Hot compressed air enters a brazed aluminium cooler here and spreads into its tubes. Datum: the middle of the header.

- Twelve flat tubes, 6 × 80 with R2 corners, enter from one side at a pitch of 16, centred. They reach 9.5 in from the outer face.
- Flat plates close both ends, 210 apart.
- A round connection with a Ø50 spigot enters from below, at mid-length.
- Room across the header: 80 in the direction of the tubes, 110 in height.
- Air at up to 11 bar and about 110 °C.
- The tube joints are made in a furnace, the others by welding.
- Build rate: 600 coolers a year.

With flat tubes 80 high, the header needs a flat wall for them. A rectangular box section, 70 × 100 with 8 mm walls, gives that wall and fits the room. It is sawn to 210 and needs only milling.

The worst plain wall spans 84 mm. Taken as a clamped strip at 11 bar, it bends with 1.1 × 84² / 12 = 647 N·mm per mm, or 61 MPa in 8 mm. 6063 suits brazing and welding, and ageing afterwards brings back strength that the furnace takes.

The twelve slots are 6.1 × 80.1, so 0.05 mm is left at each side for the braze to creep in. Between slots stand 9.9 mm of wall, which the brazed tubes help to hold; without them it would see 61 × 16 / 9.9 = 99 MPa. The tubes pass the wall and end 1.5 mm inside, so that braze does not run into their mouths.

One Ø50 hole in the lower wall takes the connection.

The model, in build123d:

```python
"""Air inlet header."""

from math import radians, sin, tan
from build123d import *

CUT = Mode.SUBTRACT
G114 = (41.91, 2.309)
CORE_T = 80
TUBE_T = 6
FIN_H = 10
CORE_SIDE_T = 4
HEADER_W = 70
HEADER_H = 100
HEADER_WALL = 8
AIR_INLET_PORT = (50, G114)
AIR_TUBES = 12
OIL_TUBES = 30
AIR_W, OIL_W = (n * (TUBE_T + FIN_H) + FIN_H + 2 * CORE_SIDE_T for n in (AIR_TUBES, OIL_TUBES))


def route(points, radii, close=False):
    """Straight runs through the points, with an arc of the given radius at each corner; a negative one is a chamfer."""
    points, ends, edges = [Vector(p) for p in points], [], []
    for k, (p, r) in enumerate(zip(points, radii)):
        if r:
            a, b = (points[k - 1] - p).normalized(), (points[(k + 1) % len(points)] - p).normalized()
            half = radians(a.get_angle(b)) / 2
            arc = (p + a * (r / tan(half)), p + (a + b).normalized() * (r / sin(half) - r), p + b * (r / tan(half)))
            ends.append(arc if r > 0 else (p - a * r, p - b * r))
        else:
            ends.append((p,))
    for here, onward in zip(ends, ends[1:] + ends[:1] * close):
        if len(here) > 1:
            edges.append(Edge.make_three_point_arc(*here) if len(here) == 3 else Edge.make_line(*here))
        if (onward[0] - here[-1]).length > 1e-6:
            edges.append(Edge.make_line(here[-1], onward[0]))
    return Wire(edges)


def outline(points):
    """A sketch through (u, v) or (u, v, corner radius)."""
    face = Face(route([p[:2] for p in points], [p[2] if len(p) > 2 else 0 for p in points], close=True))
    return face if face.normal_at().Z > 0 else -face


def span(us, vs, r=0):
    return outline([(us[0], vs[0], r), (us[1], vs[0], r), (us[1], vs[1], r), (us[0], vs[1], r)])


def oblong(w, h, r=0, at=(0, 0)):
    return span((at[0] - w / 2, at[0] + w / 2), (at[1] - h / 2, at[1] + h / 2), r)


def disc(d, at=(0, 0)):
    return Face(Wire.make_circle(d / 2, Plane((*at, 0))))


def prism(sketches, start, end, on=Plane.XY, mode=Mode.ADD, taper=0):
    """Extrudes a sketch, or several, from start to end along the plane's normal."""
    faces = [on.offset(start) * s for s in (sketches if isinstance(sketches, list) else [sketches])]
    extrude(Sketch(faces), abs(end - start), dir=on.z_dir * (1 if end > start else -1), taper=taper, mode=mode)


def holes(d, spots, start, end, on=Plane.XY):
    prism([disc(d, s) for s in spots], start, end, on, CUT)


SIDE, FRONT = Plane.YZ, Plane.XZ  # sketches in (y, z), extruded along +x; in (x, z), extruded along -y


def rows(count, middle=0):
    return [middle + (TUBE_T + FIN_H) * (k - (count - 1) / 2) for k in range(count)]


def tube_slot(at=(0, 0)):
    return oblong(TUBE_T + 0.1, CORE_T + 0.1, 2.05, at)


tubes = AIR_TUBES
length = AIR_W
below = [(AIR_INLET_PORT[0], 0)]
behind = ()

with BuildPart() as header:
    prism(oblong(HEADER_W, HEADER_H), -length / 2, length / 2, FRONT)
    prism(oblong(HEADER_W - 2 * HEADER_WALL, HEADER_H - 2 * HEADER_WALL), -length / 2, length / 2, FRONT, CUT)
    prism([tube_slot((y, 0)) for y in rows(tubes)], 0, HEADER_W / 2, SIDE, CUT)
    for d, y in below:
        holes(d, [(0, y)], -HEADER_H / 2, 0)
    for d, y in behind:
        holes(d, [(y, 0)], -HEADER_W / 2, 0, SIDE)

result = header.part
```
